In our toy drone the leads of a small lamp lie loosely on top of a lithium pouch cell, 23 x 17 mm in plan. The pouch takes up 20 mm of that length; the other 3 mm, at one end, are a taped head with the protection board, whose top lies 0.75 mm below the pouch's. The foil must be protected from chafing and from a stray strand of wire. Two foam pads, each 3.5 x 15 mm, also need a firm face to stick to; their centres lie 6.3 mm either side of the cell's middle, along its length, and they run across it.

Between the pouch and the lid there is 1.65 mm, and the foam wants 1.45 mm of that. The pouch gets warm in use and may swell by a tenth. Yearly need is 200,000, fitted by hand.

The job is a tough, insulating skin that takes almost no height. Fish paper, a dense insulating card, does this at 0.2 mm, which is just what the foam leaves over. It comes self-adhesive and is cut on a steel-rule die, so the fitter peels it and sticks it down.

The sheet is 21 x 16 mm. The pads span 16.1 x 15 mm, so both lie wholly on it, and it covers the strip between them where the leads run. It stays 1 mm short of the cell at each end and 0.5 mm at each side, so a slightly crooked one still doesn't stick out. At the head it runs 2 mm past the pouch, 0.75 mm above the tape; pressed down or left free, that end does no harm, since no pad or lamp lead lies on it. The corners are rounded by 0.5 mm, since sharp ones would lift first.

The part in CadQuery (millimetres):

```python
"""Cell liner."""

import cadquery as cq

LINER_L, LINER_W, LINER_T = 21, 16, 0.2  # fish paper on the pouch, under the pads and the lamp's leads
PAD_CORNER = 0.5
along_x = LINER_L
along_y = LINER_W
thick = LINER_T

result = (
    cq.Workplane("XY")
    .rect(along_x, along_y)
    .extrude(thick)
    .edges("|Z")
    .fillet(PAD_CORNER)
)
```
